A servo motor's shaft carries the rotor between two bearings and drives an encoder at the rear. Z runs back from the motor's mounting face; sizes in mm.

- Output: plain 24 h6, Z −55 to −5.
- Seal: lip for 30 h8, Z −2.7 to 4.3.
- Front bearing 30 by 16 from Z 6.5, held both ways along the shaft; 42 bore around its front side.
- Rear bearing 20 by 14 from Z 88.
- Rotor pack: bore 36, Z 28 to 84, pushed on from the rear. From Z 31 to 81 it has a key on +X, 5.9 wide and 1.6 high.
- Encoder coupling: ring of 16 outside, front face at Z 105.4, with a springy slot along X for a tongue 5 wide and 3 high; 0.4 end float.
- Loads: 980 N radial at Z −30, 490 N axial either way, 21.6 N m, 2,000 rpm.
- 20,000 a year.

Diameters fall away on both sides of one collar, so the shaft is turned from C45 bar and ground between centres. The seal track can be hardened against wear.

The 39 mm collar from Z 22.5 to 28 stops the front bearing on one side and the rotor pack on the other. A groove for a standard 1.5 mm circlip holds the bearing's front. Nominal bending stress is greatest at the 24 mm shoulder: 980 N × 25 mm gives 18 MPa, so C45 has ample strength.

The rotor seat is knurled to 36.08 mm for a 0.08 mm grip. Its keyway, 6 mm wide and 2 mm deep, runs out at the rear so that the pack slides on. If the knurl slipped, the key's flank would see about 24 MPa at peak torque.

The rear end is milled to a 5 mm tongue with 0.7 mm chamfers that lead it into the coupling. Reliefs 0.3 mm deep let the wheel reach both bearing shoulders.

The model, in CadQuery:

```python
"""Shaft."""

import math
import cadquery as cq


def slope(degrees):
    return math.tan(math.radians(degrees))


OUTPUT_D, OUTPUT_L, OUTPUT_USABLE = 24, 55, 50
CORE_AT, SHEET, SHEETS = 31, 0.5, 100
CORE_L = SHEET * SHEETS
CORE_END = CORE_AT + CORE_L
ROTOR_BORE = 36
KNURL_GRIP = 0.08
ROTOR_KEY_W = 6
ROTOR_KEYWAY_DEPTH = 2
PLATE_T = 3
BEARING_6206 = (30, 62, 16)
BEARING_6204 = (20, 47, 14)
K5 = 0.011
FRONT_BEARING_AT, REAR_BEARING_AT = 6.5, 88
FRONT_BEARING_END = FRONT_BEARING_AT + BEARING_6206[2]
REAR_BEARING_END = REAR_BEARING_AT + BEARING_6204[2]
CIRCLIP_GROOVE_D = 28.6
CIRCLIP_GROOVE_W = 1.6
COUPLING_AT = 105.4
COUPLING_D = 16
TONGUE_W = 5
TONGUE_H = 3
TONGUE_LEAD_IN = 0.7
COUPLING_FLOAT = 0.4
TRACK_D, COLLAR_D, REAR_SHOULDER_D = 29.97, 39, 26  # seal track 30 h8
RELIEF_W, RELIEF_DEPTH = 2, 0.3
SHAFT_END = COUPLING_AT - COUPLING_FLOAT + TONGUE_H
FRONT_CENTRE_D, REAR_CENTRE_D = 5, 2.5  # centre holes


def turned(points):
    return cq.Workplane("XZ").polyline(points).close().revolve(360, (0, 0, 0), (0, 1, 0))


SEAT_FROM, SEAT_TO = CORE_AT - PLATE_T, CORE_END + PLATE_T + 1.5
FRONT_JOURNAL_D, REAR_JOURNAL_D = BEARING_6206[0] + K5, BEARING_6204[0] + K5
SHAFT_FRONT = [(OUTPUT_D / 2 - 1, -OUTPUT_L), (OUTPUT_D / 2, 1 - OUTPUT_L), (OUTPUT_D / 2, OUTPUT_USABLE - OUTPUT_L),
               (TRACK_D / 2 - 1.4, OUTPUT_USABLE - OUTPUT_L), (TRACK_D / 2, OUTPUT_USABLE - OUTPUT_L + 2.4), (TRACK_D / 2, FRONT_BEARING_AT - 1),
               (FRONT_JOURNAL_D / 2, FRONT_BEARING_AT - 0.5), (FRONT_JOURNAL_D / 2, FRONT_BEARING_END), (COLLAR_D / 2 - 0.3, FRONT_BEARING_END),
               (COLLAR_D / 2, FRONT_BEARING_END + 0.3), (COLLAR_D / 2, SEAT_FROM)]
SHAFT_REAR = [(COUPLING_D / 2 - 0.3, SHAFT_END), (COUPLING_D / 2, SHAFT_END - 0.3), (COUPLING_D / 2, REAR_BEARING_END + 1),
              (REAR_JOURNAL_D / 2 - 0.4, REAR_BEARING_END + 1), (REAR_JOURNAL_D / 2, REAR_BEARING_END), (REAR_JOURNAL_D / 2, REAR_BEARING_AT),
              (REAR_SHOULDER_D / 2, REAR_BEARING_AT), (REAR_SHOULDER_D / 2, SEAT_TO), (ROTOR_BORE / 2 - 0.5, SEAT_TO),
              ((ROTOR_BORE + KNURL_GRIP) / 2, SEAT_TO - 1.5), ((ROTOR_BORE + KNURL_GRIP) / 2, SEAT_FROM)]
SHAFT_GROOVES = [(CIRCLIP_GROOVE_D, FRONT_BEARING_AT - CIRCLIP_GROOVE_W, FRONT_BEARING_AT),
                 (BEARING_6206[0] - 2 * RELIEF_DEPTH, FRONT_BEARING_END - RELIEF_W, FRONT_BEARING_END),
                 (BEARING_6204[0] - 2 * RELIEF_DEPTH, REAR_BEARING_AT, REAR_BEARING_AT + RELIEF_W)]
ROTOR_KEYWAY_AT = SEAT_FROM + 0.3 + ROTOR_KEY_W / 2  # the middle of its round end
ROTOR_KEYWAY_TOP = cq.Plane(origin=(ROTOR_BORE / 2, 0, 0), xDir=(0, 0, 1), normal=(1, 0, 0))


def tongue_flats(tip, way):
    """What is milled from each side of a shaft's end to leave a chamfered tongue along X; way is +1 if it points to the rear."""
    side = TONGUE_W / 2
    flank = [(side - TONGUE_LEAD_IN - 1, -1), (side, TONGUE_LEAD_IN), (side, TONGUE_H), (COUPLING_D, TONGUE_H), (COUPLING_D, -1)]
    flats = cq.Workplane("YZ")
    for hand in (1, -1):
        flats = flats.polyline([(hand * y, tip - way * depth) for y, depth in flank]).close()
    return flats.extrude(COUPLING_D, both=True)


shaft = turned([(0, FRONT_CENTRE_D / 2 / slope(30) - OUTPUT_L), (FRONT_CENTRE_D / 2, -OUTPUT_L), *SHAFT_FRONT, *SHAFT_REAR[::-1],
                (REAR_CENTRE_D / 2, SHAFT_END), (0, SHAFT_END - REAR_CENTRE_D / 2 / slope(30))])
for floor, start, end in SHAFT_GROOVES:
    shaft = shaft.cut(turned([(floor / 2, start), (COLLAR_D, start), (COLLAR_D, end), (floor / 2, end)]))
shaft = shaft.cut(tongue_flats(SHAFT_END, 1))
keyway = (
    cq.Workplane(ROTOR_KEYWAY_TOP)
    .center(SEAT_TO, 0)
    .slot2D(2 * (SEAT_TO - ROTOR_KEYWAY_AT) + ROTOR_KEY_W, ROTOR_KEY_W)
    .extrude(ROTOR_KEYWAY_DEPTH, both=True)
)
shaft = shaft.cut(keyway)

result = shaft
```
